Please design the closing disc of a KF25 butterfly valve, with whatever carries it and drives it. Distances are from the pipe's axis, along the turning axis.

A silicone seat with a 24 mm bore surrounds the disc and wants about 0.75 mm of press. Its two shaft holes are 13.2 mm and must seal too. Beyond it, on both sides, a PTFE bush of 12 mm bore runs from 17 to 30 mm. On the handle's side the body's channel is 12.5 mm. The handle's hub starts at 40.2 mm with a square socket, 10 across flats and 11 deep, its flats at 45° to the disc. An M6 cone-point screw meets one flat at 46.5 mm and should draw the hub down.

Loads: 16 bar on the shut disc, 8 N·m to turn it, and 18.75 N·m of bending at the hub from a knock. Open, at least 200 mm² must stay clear. Medium: air, nitrogen, water, up to 93 °C. 2,000 a year.

One piece of 304 keeps screws out of the vacuum. It is forged flat, shafts included, so the thin disc isn't milled from round bar.

The rim is 25.5 mm, 0.75 over the seat's bore each side, and its edges are rounded 1.5 so that they slide into the rubber. At 4 mm thick, with 8 mm blends into the shafts, the disc leaves 294 mm² of a 24 mm bore. Bosses of 14 mm fill the seat's 13.2 holes and end at 16.9 mm, 0.1 short of the bushes, which locate the disc endways.

The shafts are 11.85 mm, room for a plastic bush to close in when hot. The pivot stops at 27 mm.

The drive square is 9.9 mm with its corners clipped by the shaft's diameter. The knock gives 18.75 N·m / 119 mm³ = 158 MPa, under annealed 304's 205. The dimple sits 0.2 mm nearer the pipe than the screw, whose cone therefore pulls the hub onto the shoulder.

CAD program (CadQuery, mm):

```python
"""Disc."""

from math import cos, radians, sin, sqrt
import cadquery as cq

EDGE = 0.4  # broken edges
FIT = 0.1  # clearance, taken off the shaft
BED_END = 30
STEM_D = 12
BUSH_LEN = 13
BUSH_START = BED_END - BUSH_LEN
TOP = 71  # the hub's top face, from the pipe's axis
CUP_DEPTH = 31
HUB_LEN = CUP_DEPTH - 2 * FIT  # the stem's shoulder holds the hub just off the floor of the cup that it turns in
SCREW_ANGLE = 45
SCREW_DROP = 24.5
SQUARE = 10
SOCKET_DEPTH = 11
DISC_D, DISC_T, DISC_FLAT, DISC_BLEND, RIM_R = 25.5, 4, 5, 8, 1.5
BOSS_D, BOSS_R, BOSS_END = 14, 2.5, BUSH_START - FIT  # the bosses seal in the seat, and their shoulders bear on the bushes
SHAFT_D = STEM_D - 0.15  # room for the PTFE to close in when hot
PIVOT_END, LEAD_IN = 27, 1
CENTRE_D, CENTRE_PILOT_D, CENTRE_DEPTH = 4, 2, 4  # 60 degree centre holes
SHOULDER = TOP - HUB_LEN
STEM_END = SHOULDER + SOCKET_DEPTH - 0.5
DIMPLE_D, DRAW = 4.5, 0.2  # the dimple lies so far below the set screw, which draws the hub down on the shoulder


def radial(angle, radius, drop):
    """A plane that faces outward from the Z axis, so many degrees clockwise from +X and so far below z = 0."""
    way = cq.Vector(cos(radians(angle)), -sin(radians(angle)), 0)
    return cq.Plane(origin=way * radius - cq.Vector(0, 0, drop), normal=way)


def disc_faces(thickness):
    """What lies beyond the disc's two faces, which blend up into its shafts."""
    return (
        cq.Workplane("XY")
        .pushPoints([(0, side * (thickness + DISC_D) / 2) for side in (1, -1)])
        .box(2 * DISC_D, DISC_D, DISC_FLAT + 2 * DISC_BLEND)
        .edges("|X")
        .fillet(DISC_BLEND)
    )


def dimple_plane():
    """On the square's flat that faces the set screw."""
    return radial(SCREW_ANGLE, (SQUARE - FIT) / 2, SCREW_DROP + DRAW - TOP)


bosses = (
    cq.Workplane("XY")
    .cylinder(2 * BOSS_END, BOSS_D / 2)
    .faces("<Z or >Z")
    .chamfer(EDGE / 2)
)
root = sqrt(DISC_D ** 2 - BOSS_D ** 2) / 2
disc = (
    cq.Workplane("XY")
    .sphere(DISC_D / 2)
    .union(bosses)
    .edges("%CIRCLE")
    .filter(lambda e: abs(abs(e.Center().z) - root) < 0.01)
    .fillet(BOSS_R)
    .cut(disc_faces(DISC_T))
    .faces("|Y")
    .edges("%CIRCLE")
    .fillet(RIM_R)  # runs all round each face
)

pivot = (
    cq.Workplane("XY", origin=(0, 0, -PIVOT_END))
    .circle(SHAFT_D / 2)
    .extrude(PIVOT_END - BOSS_END)
    .faces("<Z")
    .chamfer(LEAD_IN)
)
stem = (
    cq.Workplane("XY", origin=(0, 0, BOSS_END))
    .circle(SHAFT_D / 2)
    .extrude(STEM_END - BOSS_END)
    .faces(">Z")
    .chamfer(LEAD_IN)
)

# drive square, one flat toward the set screw
around_square = (
    cq.Workplane("XY", origin=(0, 0, SHOULDER))
    .transformed(rotate=(0, 0, SCREW_ANGLE))
    .circle(STEM_D)
    .rect(SQUARE - FIT, SQUARE - FIT)
    .extrude(STEM_END - SHOULDER)
)

flat = dimple_plane()
dimple = cq.Workplane(obj=cq.Solid.makeCone(DIMPLE_D / 2, 0, DIMPLE_D / 2, flat.origin, flat.zDir * -1))

disc = disc.union(pivot).union(stem).cut(around_square).cut(dimple)
for end in (">Z", "<Z"):
    disc = disc.faces(end).workplane(origin=(0, 0, 0)).cskHole(CENTRE_PILOT_D, CENTRE_D, 60, CENTRE_DEPTH)

result = disc
```
